In a laser scanner's axis, a hollow spindle turns in two 6204 ball bearings (20 × 47 × 14). The outer rings are pressed against both sides of a land in the housing, 23 mm long. A nut on the spindle clamps the two inner rings together, and something must stand between them.

The spindle's seat is 20 mm in diameter. An inner ring's face reaches out to 28.6 mm; beyond that nothing that turns may touch. The nut may clamp with up to 10 kN. The axis should run freely, without side-loading the balls, at about 33 rpm. It is sealed, but condensation can occur. Each cart has two such axes, so ten pieces a year.

The length matters most. At 23 mm the sleeve equals the housing's land, so tightening the nut clamps the inner rings without forcing them toward each other. A shorter sleeve would preload the balls and drag on the motor.

The bore is 20.2 mm, which slides over the seat while the bearings do the centring. An outside diameter of 26 mm keeps within the inner ring's 28.6 mm face, clear of seals and outer ring.

The sleeve's 0.4 mm chamfers and the 1 mm corner at the inner ring's bore leave contact from 22 to 25.2 mm in diameter, so each end bears on 119 mm². The nut's 10 kN gives 84 MPa, low enough for the sleeve to keep its length.

I choose 303 stainless: it turns cleanly and won't rust against the bearings. It is turned from bar in two set-ups, with the second face cut to length.

CAD program (OpenSCAD, mm):

```openscad
// Cartridge spacer.

$fn = 96;

BEARING_BORE = 20;
BEARING_W = 14;
SPACER_D = 26;
HOUSING_L = 48;
SPIGOT_L = 3;

bore = BEARING_BORE + 0.2;
d = SPACER_D;
length = HOUSING_L + SPIGOT_L - 2 * BEARING_W;

// Revolves a section given as [diameter, z].
module turned(points) {
    rotate_extrude()
        polygon([for (p = points) [p[0] / 2, p[1]]]);
}

turned([
    [bore, 0],
    [d - 0.8, 0],
    [d, 0.4],
    [d, length - 0.4],
    [d - 0.8, length],
    [bore, length]
]);
```
